A spinning cone of 3 mm aluminium sheet is clamped at its flat top, between a cap above and this part below. The joint must carry 4.6 kN m of tilting into the hub. One a year.

Datum: shell axis and the underside of the sheet's flat top.
- The sheet is flat to radius 122.6 mm, then falls at 47 degrees, with a 6 mm inside bend.
- The hub's seat is 12 mm below the sheet, 176 mm across. Its 110 mm spigot passes up through.
- Eight M10 studs on 150 mm, first at 22.5 degrees; an 8 mm hub dowel at radius 75 mm, at 90 degrees.
- Twelve M8 screws come down from the cap on 204 mm, first at 15 degrees. Six ribs hang from every other one.
- A 12.7 mm locking pin passes at radius 100 mm, at −90 degrees. This part guides it, and holds an M6 ball plunger that acts on it 7 mm below the sheet.

Sheet held only at the studs would fold around them. The crown therefore backs it right out to the knee: its top edge follows the 47 degree slope and the 6 mm bend, with 0.15 mm of play. That makes it 252 mm across. It is turned from a slice of 6061 bar and fills the 12 mm down to the hub.

Twelve M8 screws on 204 mm clamp the sheet near that edge. The tilting load on the worst of them is 4M/(nD) = 7.5 kN.

The bore is 110.5 mm, loose on the spigot, and the dowel's hole is 9 mm. The dowel picks the angle and the studs do the clamping.

The locking pin's hole is 13 mm, close enough to guide it. The plunger is screwed in from the rim. At 7 mm below the sheet its 6 mm thread lies wholly in the upright 8 mm of the edge, below the slope.

The part in FreeCAD (millimetres):

```python
"""Crown. Its underside, on the hub's seat, is z = 0, so the underside of the sheet's flat top lies at z = 12.
SHOULDER_Z, CONE_Z, CROWN_Z and CATCH_Z are heights above the floor."""

import math
import FreeCAD as App
import Part
from FreeCAD import Vector

CLEAR = {3: 3.4, 4: 4.5, 5: 5.5, 6: 6.6, 8: 9, 10: 11, 12: 13.5}  # ISO 273 medium
LEAD_IN = 0.5


def polar(radius, angle, centre=(0, 0)):
    return centre[0] + radius * math.cos(math.radians(angle)), centre[1] + radius * math.sin(math.radians(angle))


def circle_of(diameter, count, first=0, centre=(0, 0)):
    return [polar(diameter / 2, first + 360 * k / count, centre) for k in range(count)]


BAND_R = 379  # radius of a point low on the line of the slope's underside
SHOULDER_Z = 146  # height of that point
CONE_ANGLE = 47
CONE_SLOPE = math.tan(math.radians(CONE_ANGLE))
CONE_Z = 421  # underside of the cone's flat top, on the crown
CONE_BEND = 6
STUD_CIRCLE, STUD_COUNT, STUD_FIRST = 150, 8, 22.5
STUDS = circle_of(STUD_CIRCLE, STUD_COUNT, STUD_FIRST)
CROWN_T, CROWN_SLOPE_H, CROWN_PLAY, CROWN_BORE = 12, 4, 0.15, 110.5
CROWN_Z = CONE_Z - CROWN_T
CROWN_SCREW_R, CROWN_SCREW_COUNT, CROWN_SCREW_FIRST = 102, 12, 15
CROWN_SCREWS = circle_of(2 * CROWN_SCREW_R, CROWN_SCREW_COUNT, CROWN_SCREW_FIRST)
HUB_DOWEL_AT = polar(STUD_CIRCLE / 2, 90)
LOCK_R = 100
LOCK_ANGLE = -90
LOCK_AT = polar(LOCK_R, LOCK_ANGLE)
LOCK_GUIDE = 13
CATCH_Z = CONE_Z - 7
CATCH_D = 6
CONE_KNEE = BAND_R - (CONE_Z - SHOULDER_Z) / CONE_SLOPE
CROWN_KNEE_D = 2 * (CONE_KNEE - CROWN_PLAY)
CROWN_D = CROWN_KNEE_D + 2 * CROWN_SLOPE_H / CONE_SLOPE
CROWN_OUTSIDE = [(CROWN_D, 0, LEAD_IN), (CROWN_D, CROWN_T - CROWN_SLOPE_H), (CROWN_KNEE_D, CROWN_T)]
CROWN_INSIDE = [(CROWN_BORE, 0, 1), (CROWN_BORE, CROWN_T, LEAD_IN)]


def chamfered(corners):
    """The points of a closed outline whose corners (x, y) or (x, y, chamfer) are given in order."""
    points = []
    for k, (x, y, *size) in enumerate(corners):
        for other in (corners[k - 1], corners[(k + 1) % len(corners)]) if size else ():
            share = size[0] / math.dist((x, y), other[:2])
            points.append((x + (other[0] - x) * share, y + (other[1] - y) * share))
        if not size:
            points.append((x, y))
    return points


def half_section(outside, inside=None):
    """The outline (r, z) that a turned piece is revolved from."""
    inside = inside or [(0, outside[0][1]), (0, outside[-1][1])]
    return chamfered([(d / 2, *rest) for d, *rest in outside + inside[::-1]])


def radial(angle, r, z):
    """A place on an upright wall, with z pointing away from the axis."""
    turn = App.Placement(Vector(0, 0, 0), App.Rotation(Vector(0, 0, 1), angle))
    return turn * App.Placement(Vector(r, 0, z), App.Rotation(Vector(0, 1, 0), 90))


def upright_hole(diameter, at):
    return Part.makeCylinder(diameter / 2, CROWN_T + 2, Vector(at[0], at[1], -1))


CATCH_HOLE = radial(LOCK_ANGLE, CROWN_D / 2, CATCH_Z - CROWN_Z)

points = [Vector(r, 0, z) for r, z in half_section(CROWN_OUTSIDE, CROWN_INSIDE)]
section = Part.Face(Part.makePolygon(points + points[:1]))
crown = section.revolve(Vector(0, 0, 0), Vector(0, 0, 1), 360)
knee = [
    e for e in crown.Edges
    if isinstance(e.Curve, Part.Circle) and abs(e.Curve.Radius - CROWN_KNEE_D / 2) < 1e-4
]
crown = crown.makeFillet(CONE_BEND, knee)

holes = [upright_hole(CLEAR[10], at) for at in STUDS]
holes += [upright_hole(CLEAR[8], at) for at in CROWN_SCREWS + [HUB_DOWEL_AT]]
holes.append(upright_hole(LOCK_GUIDE, LOCK_AT))
crown = crown.cut(holes)

# from 1 mm outside the wall into the lock's guide
catch = Part.makeCylinder(CATCH_D / 2, CROWN_D / 2 - LOCK_R + 1, Vector(0, 0, 1), Vector(0, 0, -1))
crown = crown.cut(catch.transformed(CATCH_HOLE.toMatrix()))

result = crown
Part.show(result)
```
